Where the lead leaves a small servo, it needs protection from tugs and sharp bends. Datum: the lead's axis at the outer face of the case, x outward.

The lead is a flat ribbon of three 1.2 mm cores at 1.22 mm pitch. The case wall is 1.2 mm thick. Its opening is 4.6 mm wide at the bottom and 4.8 near the top, from 1.1 mm below the axis to 1.2 above. The case is in two halves that close on the opening from below and above, so the part can be laid in. Behind the wall there is a space 6.0 mm wide and 2.0 mm long. Outside, the lead has 8 mm in which to leave the case and turn aside.

It also has to keep dust out of the opening. One for each of 50,000 servos a year.

It has to bend with the lead and fill an opening, so I mould it in soft TPE.

The neck is 4.6 mm wide and 2.7 mm high, in an opening only 2.3 mm high. Closing the case squeezes it by 15 %, which pinches the ribbon and fills the gap against dust. A flange 5.8 mm wide and 1.0 mm thick sits behind the wall and is wider than the opening, so a tug on the lead cannot draw the part out.

Outside, the tail is 5.0 mm long and tapers from 6.0 × 3.2 to 4.9 × 2.1 mm. It gets more flexible toward its tip, so the lead bends gradually, and 3 mm is left for it to turn. The passage matches the ribbon at 3.64 × 1.2 mm and runs straight through.

The part in FreeCAD (millimetres):

```python
"""Strain relief. Origin on the lead's axis at the case's end face. The case squeezes the neck by 15 %, and so pinches the lead."""

import math

import FreeCAD as App
import Part
from FreeCAD import Vector

SLEEVE_WALL = 1.2
CORE_D = 1.2
CORE_PITCH = 1.22
RELIEF_L, RELIEF_ROOT, RELIEF_TIP = 5.0, (6.0, 3.2), (4.9, 2.1)
NECK_W = 4.6
NECK_H = 2.7
NECK_L = SLEEVE_WALL + 0.2
FLANGE_W = 5.8
FLANGE_T = 1.0


def rounded_rectangle(x, width, height, radius):
    """A rounded rectangle across the lead's axis, at x."""
    y, z = width / 2, height / 2
    r = radius
    m = r * (1 - math.sqrt(0.5))
    curves = [
        Part.LineSegment(Vector(x, -y + r, -z), Vector(x, y - r, -z)),
        Part.Arc(Vector(x, y - r, -z), Vector(x, y - m, -z + m), Vector(x, y, -z + r)),
        Part.LineSegment(Vector(x, y, -z + r), Vector(x, y, z - r)),
        Part.Arc(Vector(x, y, z - r), Vector(x, y - m, z - m), Vector(x, y - r, z)),
        Part.LineSegment(Vector(x, y - r, z), Vector(x, -y + r, z)),
        Part.Arc(Vector(x, -y + r, z), Vector(x, -y + m, z - m), Vector(x, -y, z - r)),
        Part.LineSegment(Vector(x, -y, z - r), Vector(x, -y, -z + r)),
        Part.Arc(Vector(x, -y, -z + r), Vector(x, -y + m, -z + m), Vector(x, -y + r, -z)),
    ]
    return Part.Wire([c.toShape() for c in curves])


def lead_way():
    """The ribbon's passage through the strain relief."""
    x = -NECK_L - FLANGE_T
    y, r = CORE_PITCH, CORE_D / 2
    curves = [
        Part.LineSegment(Vector(x, -y, -r), Vector(x, y, -r)),
        Part.Arc(Vector(x, y, -r), Vector(x, y + r, 0), Vector(x, y, r)),
        Part.LineSegment(Vector(x, y, r), Vector(x, -y, r)),
        Part.Arc(Vector(x, -y, r), Vector(x, -y - r, 0), Vector(x, -y, -r)),
    ]
    slot = Part.Face(Part.Wire([c.toShape() for c in curves]))
    return slot.extrude(Vector(NECK_L + FLANGE_T + RELIEF_L, 0, 0))


relief = Part.makeLoft(
    [rounded_rectangle(0, *RELIEF_ROOT, 0.4), rounded_rectangle(RELIEF_L, *RELIEF_TIP, 0.4)],
    True,
)
neck = Part.makeBox(NECK_L, NECK_W, NECK_H, Vector(-NECK_L, -NECK_W / 2, -NECK_H / 2))
flange = Part.makeBox(
    FLANGE_T, FLANGE_W, NECK_H, Vector(-NECK_L - FLANGE_T, -FLANGE_W / 2, -NECK_H / 2)
)
relief = relief.multiFuse([neck, flange]).removeSplitter()
relief = relief.cut(lead_way())

result = relief
Part.show(result)
```
